Under a rover's roof hangs a box with the power electronics, open at the bottom. This cover closes it from below.

From the middle of the opening:

- Box: 164 x 64 mm outside, with walls 4 mm thick at the ends and 2 mm along the sides. Screw lugs widen it to 79 mm.
- Screws: six M3, at -76, 0 and 76 mm along and 35 mm to either side. Each sits in a stop that stands 1.4 mm below the rim.
- Gasket: foam, 2 mm thick and up to 10.5 mm wide, squeezed to 1.4. It pushes back with about 0.05 MPa.
- Water that condenses inside must get out.
- Plants brush past below; spray and dust.
- 50 a year.

A flat plate is enough, so I laser-cut it from 5052 and anodise it against the wet. It measures 164 x 80, which covers the lugs, with 2 mm corner radii.

The thickness follows from the gasket. Its two long strips push with at most 1.05 N/mm over spans of 76 mm between screws. At 1.5 mm the plate bows 1.05 x 76⁴ / (185 x 70,000 x 22.5) = 0.12 mm. The gasket is squeezed by 0.6, so it stays tight between the screws.

The six screw holes are 3.4, free for M3, since the stops set the height and nothing needs exact placing. In use the lid is the box's floor, where condensed water gathers. A 6 mm weep hole at 70 along and 24 across lies just inside the gasket, 2.5 mm clear of it. A 2 mm hole is too small to let the water out: surface tension across it holds 4 x 0.072 / 0.002 = 144 Pa, or 15 mm of water; less 1 for the hanging drop and 1.5 for the plate, a pool about 12 mm deep can stand on the lid. Across 6 mm it holds only 5 mm, which the drop (3) and the plate (1.5) nearly use up, so the pool runs out.

The model, in build123d:

```python
"""Roof lid."""

from build123d import *

ROOF_BOX_W = 164
ROOF_LID_L, ROOF_LID_T, ROOF_LID_HOLES, WEEP_HOLE = 80, 1.5, [(x, y) for x in (-76, 0, 76) for y in (-35, 35)], (70, -24)
CUT = Mode.SUBTRACT


def pegs(d, points, z0, z1, mode=Mode.ADD):
    with Locations(*[(x, y, (z0 + z1) / 2) for x, y in points]):
        Cylinder(d / 2, abs(z1 - z0), mode=mode)


def holes(d, points, z0, z1):
    pegs(d, points, z0, z1, CUT)


with BuildPart() as lid:
    with BuildSketch():
        RectangleRounded(ROOF_BOX_W, ROOF_LID_L, 2)
    extrude(amount=ROOF_LID_T)
    holes(3.4, ROOF_LID_HOLES, 0, ROOF_LID_T)
    holes(6, [WEEP_HOLE], 0, ROOF_LID_T)  # surface tension holds the water over a small one

result = lid.part
```
